A round robot vacuum needs a cover over its dust bin that the user opens by hand. Coordinates: x and y from the robot's centre, front at -y, z from the floor.

1. Top face at z 78; the shell's rim starts at radius 153.7.
2. The fixed front panel ends at y -53.6. Behind it, between x -118 and 118, a trim lip ends at y -51.2, with its underside at z 74 and its top at z 77.5.
3. Hinge axis at y -64, z 72. Two pairs of 5.05 mm bearings, centred on x ±77.5, each 36 mm over their outer faces and 31 mm between their inner ones. Below each pair the shell's deck, top at z 69, has an opening 31 mm wide, from y -68.5 to -46.2.
4. Open about 90 degrees and stay there. Carry 7 N at the rear edge when open; more tips the robot.
5. A push-push latch at x 0, y 128, with its tip at z 74.7 when shut, holds a steel plate 21 x 8 x 0.8 mm with two 2.55 mm holes 15 mm apart. It releases when pressed, and has 1.3 mm of travel for that. The shell under the lid lies at z 74.2, out to radius 140, and is recessed round the latch.
6. Keep the bin, top at z 74.3, from rising.
7. Show where to press. 100,000 a year.

The hinge lies under a fixed panel, so the lid needs arms that reach round the panel's edge. Two goosenecks, 30 mm wide and 3.2 mm thick, curve at 14.4 mm radius under the lip and end in 4.8 mm pins. At 92 degrees their inner faces meet the lip's underside, which is the stop. The lip's upper edge is 13.93 mm from the hinge axis. Necks of 14 mm radius would pass it with only 0.07 mm to spare, less than the pins' play of 0.125 mm, and could rub; 14.4 mm leaves 0.47 mm. The lid's front edge is in line with the necks' inner faces, 1.6 mm behind the lip, so that the mould's steel can be drawn up out of the curve. Outside, the necks keep 0.2 mm from the edge of the deck's opening, which is why they aren't thicker.

With 7 N about 200 mm away, each neck bends with 0.7 N m: 14 MPa, low for ABS. The 2.5 mm plate is thickened by 0.7 mm behind each neck, where that moment enters it.

It is injection moulded in one piece, necks included. Two 2.4 mm pegs pass through the latch plate and are heat-staked, which saves screws under a thin top. Two ribs end 0.5 mm above the bin: pressing the lid lowers them by 0.29 mm, and with a gap of only 0.3 mm they could stop the lid before the latch releases. Half a dimple at the rear edge, 21 mm across and 0.7 mm deep, with a raised arrow, marks the place to press. Pressed there, a lid with a flat underside would meet the shell when the latch has gone in by 1.22 mm, 0.08 mm short of its full travel. So that this can't keep the latch from releasing, the underside is recessed by 0.3 mm from y 100 rearward, out to radius 142, beside the latch as well as behind it, which leaves 0.2 mm. The plate is 2.2 mm thick there; only the latch plate's seat stays at the full 2.5 mm, over the shell's own recess. The ears beside the lip are bevelled underneath, so that they pass the front panel as the lid swings.

The part in FreeCAD (millimetres):

```python
"""Lid."""

import math
import FreeCAD as App
import Part
from FreeCAD import Vector

THIN = 1.8
DRAFT = 1.0
RIB_DRAFT = 0.5
FAR = 200
TOP = 78
DISC_R = 147
LID_T = 2.5
LID_Z = TOP - LID_T
SEAM_Y = -53.6
SEAM_GAP = 0.3
SLOT_Y = -49.6                                          # the lid's edge and the necks' inner faces, clear of the lip's upper edge
SLOT_X = 118
SLOT_TIP_X = 131
DIMPLE_Y, DIMPLE_D, DIMPLE_DEPTH, ARROW, ARROW_Y = 147, 21, 0.7, (5, 4.5), 144
HINGE_X = 77.5
HINGE_Y = -64
HINGE_Z = 72
NECK_R, NECK_T, NECK_W, NECK_STOP = SLOT_Y - HINGE_Y, 3.2, 30, 1.5
HINGE_PIN_D = 4.8
HINGE_PIN_L = 3
NECK_PAD = (44, 45, 0.7)                                # the lid's thickening behind each gooseneck
CATCH = (0, 128)
KEEPER = (21, 8, 0.8)
KEEPER_STAKES = [(s * 7.5, CATCH[1]) for s in (1, -1)]
PRESS_ROOM = (142, 100, 0.3)                            # the recess over the shell: its radius, its front edge and its depth
INLET_Y = -25
BIN_Z = (19.2, 71.5)
COVER_Z = BIN_Z[1] + 1


def lean(height, draft=DRAFT):
    return height * math.tan(math.radians(draft))


def outline(*points):
    """A polygonal face."""
    return Part.Face(Part.makePolygon([*points, points[0]]))


def block(x0, x1, y0, y1, z0, z1):
    return Part.makeBox(x1 - x0, y1 - y0, z1 - z0, Vector(x0, y0, z0))


def pad(x0, x1, y0, y1, z0, z1, draft=DRAFT):
    """A rectangle at z0, extruded up or down to z1; it narrows on the way by the draft."""
    wires = []
    for z, d in ((z0, 0), (z1, lean(abs(z1 - z0), draft))):
        corners = [
            Vector(x0 + d, y0 + d, z),
            Vector(x1 - d, y0 + d, z),
            Vector(x1 - d, y1 - d, z),
            Vector(x0 + d, y1 - d, z),
        ]
        wires.append(Part.makePolygon([*corners, corners[0]]))
    return Part.makeLoft(wires, True, True)


def spun(*corners):
    """A profile (r, z) revolved about the z axis."""
    face = outline(*[Vector(r, 0, z) for r, z in corners])
    return face.revolve(Vector(0, 0, 0), Vector(0, 0, 1), 360)


def rod_x(d, x0, x1):
    return Part.makeCylinder(d / 2, x1 - x0, Vector(x0, 0, 0), Vector(1, 0, 0))


def across(profile, x0=-FAR, x1=FAR):
    """A profile (y, z), extruded along x."""
    return outline(*[Vector(x0, y, z) for y, z in profile]).extrude(Vector(x1 - x0, 0, 0))


def stake(z, t, staked):
    """A peg that hangs from z through a plate t thick, before or after its head is formed."""
    end = [(1.2, z - t), (2, z - t), (1.7, z - t - 0.9), (0, z - t - 0.9)] if staked else [(1.2, z - t - 2.1), (0, z - t - 2.1)]
    return spun((0, z), (1.2, z), *end)


def slot_edge():
    """The gap along the seam."""
    rear, front = SLOT_Y, SEAM_Y + SEAM_GAP
    run, drop = SLOT_TIP_X - SLOT_X, rear - front
    r = (run**2 + drop**2) / (2 * drop)                 # the end arcs leave the rear edge tangentially
    half = math.atan2(drop, run)
    mid_x, mid_y = SLOT_X + r * math.sin(half), rear - r + r * math.cos(half)
    a, b = Vector(-SLOT_X, rear, LID_Z), Vector(SLOT_X, rear, LID_Z)
    c, d = Vector(SLOT_TIP_X, front, LID_Z), Vector(-SLOT_TIP_X, front, LID_Z)
    wire = Part.Wire([
        Part.LineSegment(a, b).toShape(),
        Part.Arc(b, Vector(mid_x, mid_y, LID_Z), c).toShape(),
        Part.LineSegment(c, d).toShape(),
        Part.Arc(d, Vector(-mid_x, mid_y, LID_Z), a).toShape(),
    ])
    return Part.Face(wire).extrude(Vector(0, 0, LID_T))


def lid_relief():
    """The bevel under the lid's two ears, which lets them pass the front panel."""
    edge = SEAM_Y + SEAM_GAP
    return across([(edge - 1, LID_Z), (edge + 1.2, LID_Z), (edge, TOP - 0.4), (edge - 1, TOP - 0.4)])


def press_room():
    """The recess that keeps the pressed lid off the shell; the latch's plate keeps its seat."""
    r, front, depth = PRESS_ROOM
    x, y = CATCH
    w, h = KEEPER[:2]
    room = Part.makeCylinder(r, depth, Vector(0, 0, LID_Z))
    room = room.cut(block(-FAR, FAR, -FAR, front, 0, FAR))
    return room.cut(block(x - w / 2, x + w / 2, y - h / 2, y + h / 2, 0, FAR))


def neck_room():
    """What lies inside a gooseneck's curve, about the hinge axis."""
    room = rod_x(2 * NECK_R, -NECK_W, NECK_W)
    return room.common(pad(-NECK_W, NECK_W, NECK_STOP, FAR, 0, -NECK_R - 1, RIB_DRAFT))


def gooseneck():
    """One hinge arm of the lid with its two pins, about the hinge axis."""
    reach, top = NECK_R + NECK_T, LID_Z - HINGE_Z
    neck = rod_x(2 * reach, -NECK_W, NECK_W)
    neck = neck.common(pad(-NECK_W / 2, NECK_W / 2, NECK_STOP - NECK_T, FAR, 0, -reach - 1, RIB_DRAFT))
    neck = neck.cut(neck_room())
    flat = block(-NECK_W / 2, NECK_W / 2, NECK_STOP, NECK_R, -HINGE_PIN_D, HINGE_PIN_D)  # lets the mould's steel out of the curve
    pins = rod_x(HINGE_PIN_D, -NECK_W / 2 - HINGE_PIN_L, NECK_W / 2 + HINGE_PIN_L).cut(flat)
    return neck.multiFuse([block(-NECK_W / 2, NECK_W / 2, NECK_R, reach, 0, top), pins]).removeSplitter()


staked = True  # as fitted, with the heads formed; False gives the straight pegs that are moulded

ball = (DIMPLE_D**2 / 4 + DIMPLE_DEPTH**2) / (2 * DIMPLE_DEPTH)
lid = Part.makeCylinder(DISC_R, LID_T, Vector(0, 0, LID_Z))
lid = lid.makeFillet(0.8, [e for e in lid.Edges if e.CenterOfMass.z > TOP - 0.01])
lid.rotate(Vector(0, 0, 0), Vector(0, 0, 1), -90)
lid = lid.common(block(-FAR, FAR, SEAM_Y + SEAM_GAP, FAR, 0, FAR))
lid = lid.cut(slot_edge())
lid = lid.cut(lid_relief())
lid = lid.cut(Part.makeSphere(ball, Vector(0, DIMPLE_Y, TOP - DIMPLE_DEPTH + ball), Vector(1, 0, 0)))
z = TOP - DIMPLE_DEPTH
arrow = outline(Vector(-ARROW[0] / 2, ARROW_Y, z), Vector(0, ARROW_Y - ARROW[1], z), Vector(ARROW[0] / 2, ARROW_Y, z))
lid = lid.fuse(arrow.extrude(Vector(0, 0, DIMPLE_DEPTH - 0.25)))
lid = lid.multiFuse([gooseneck().translated(Vector(s * HINGE_X, HINGE_Y, HINGE_Z)) for s in (1, -1)])
width, length, depth = NECK_PAD
wedge = [(SLOT_Y, LID_Z), (SLOT_Y, LID_Z - depth), (SLOT_Y + 2 * NECK_T, LID_Z - depth), (SLOT_Y + length, LID_Z)]
lid = lid.multiFuse([across(wedge, s * HINGE_X - width / 2, s * HINGE_X + width / 2) for s in (1, -1)]).removeSplitter()
lid = lid.cut(press_room())
lid = lid.multiFuse([stake(LID_Z, KEEPER[2], staked).translated(Vector(x, y, 0)) for x, y in KEEPER_STAKES])
ribs = [pad(s * 50 - 0.7, s * 50 + 0.7, INLET_Y - 8, INLET_Y + 4, LID_Z, COVER_Z + THIN + 0.5) for s in (1, -1)]  # keep the bin from rising
lid = lid.multiFuse(ribs).removeSplitter()

result = lid
Part.show(result)
```
